A robot's bumper band is a 3 mm ABS wall, open on top, that slides 25 mm fore and aft round a fixed chassis. The open top must be closed so that no finger can get in at any point of the stroke.

From the robot's centre at floor level, for the half of the band from y 0 forward:

- Band's top edge at z 275. Outline: flat front 320 mm wide at y 305, corners at x ±239.5, y 267, flanks widening by 3° toward the middle, corner radius 20 mm.
- Fixed foot bars: outer faces at x ±230.5, ends at y 216, z 275 to 280.
- Fixed apron in front of the bars: underside at z 280, with the same outline as the band's top edge from y 216 forward to y 305. Its middle is open up to y 256, inside the foot of a fixed tower.
- Gaps to fixed pieces: about 2 mm.
- It carries no load beyond a finger's push.
- 20 a year.

What is missing is a flat rim that moves with the band and stays under the apron. ABS sheet cut on a router suits it: it cements to the ABS wall and needs no mould. A laser would melt the edges and give off hydrogen cyanide.

The outer edge repeats the band's outline. The inner edge follows from the stroke. In front it lies at y 243, which is 216 plus 25 of travel plus 2 of gap. Pushed fully back it still clears the foot bars by 2 mm; pulled fully forward it reaches y 268, well under the apron's edge at 305. At the rounded corners the apron then still covers it by 2.6 mm. Beside the bars it lies at x ±232.5, again 2 mm away.

Thickness is set by the 5 mm between band and apron. A 3 mm sheet on its film of cement leaves just under 2 mm to slide in.

The rim is 62 mm deep at the nose and narrows to about 8 mm beside the front corners. It ends 0.5 mm short of the middle, so that two halves don't touch.

CAD program (CadQuery, mm):

```python
"""Band lip. Closes the band's top. It runs beside the foot bars, and in front of them its inner edge stays within the apron's outer outline over the whole stroke.
Here the robot's front lies toward -y, and z 0 is the lip's underside, on the cement over the band's top edge."""

import math
import cadquery as cq

SHELL_T = 3
BAND_DRAFT = 3  # plan angle of the formed sides
CORNER_R = 20  # corner radius
BAND_TOP = (160, 305, 239.5, 267)  # half nose, front, half width, corner
LIP_GAP = 2
STROKE = 25
FOOT_X = (194, 230.5)
WALL_Y = 216
BACK_Y = -0.5  # the lip's rear ends


def tan(angle):
    return math.tan(math.radians(angle))


def mirrored(half):
    """A whole outline from its right half."""
    return half + [(-x, y) for x, y in half[::-1] if x]


def band_top():
    """The band's top section: flat front, bevels and drafted flanks."""
    nose, front, half_w, corner = BAND_TOP
    half = [(nose, -front), (half_w, -corner), (half_w + (corner + BACK_Y) * tan(BAND_DRAFT), BACK_Y)]
    return (
        cq.Workplane("XY")
        .polyline(mirrored(half))
        .close()
        .extrude(SHELL_T)
        .edges("|Z")
        .edges("not >Y")
        .fillet(CORNER_R)
    )


w, ahead = FOOT_X[1] + LIP_GAP, WALL_Y + STROKE + LIP_GAP
opening = cq.Workplane("XY").rect(2 * w, 2 * ahead).extrude(SHELL_T).edges("|Z").fillet(3)

result = band_top().cut(opening)
```
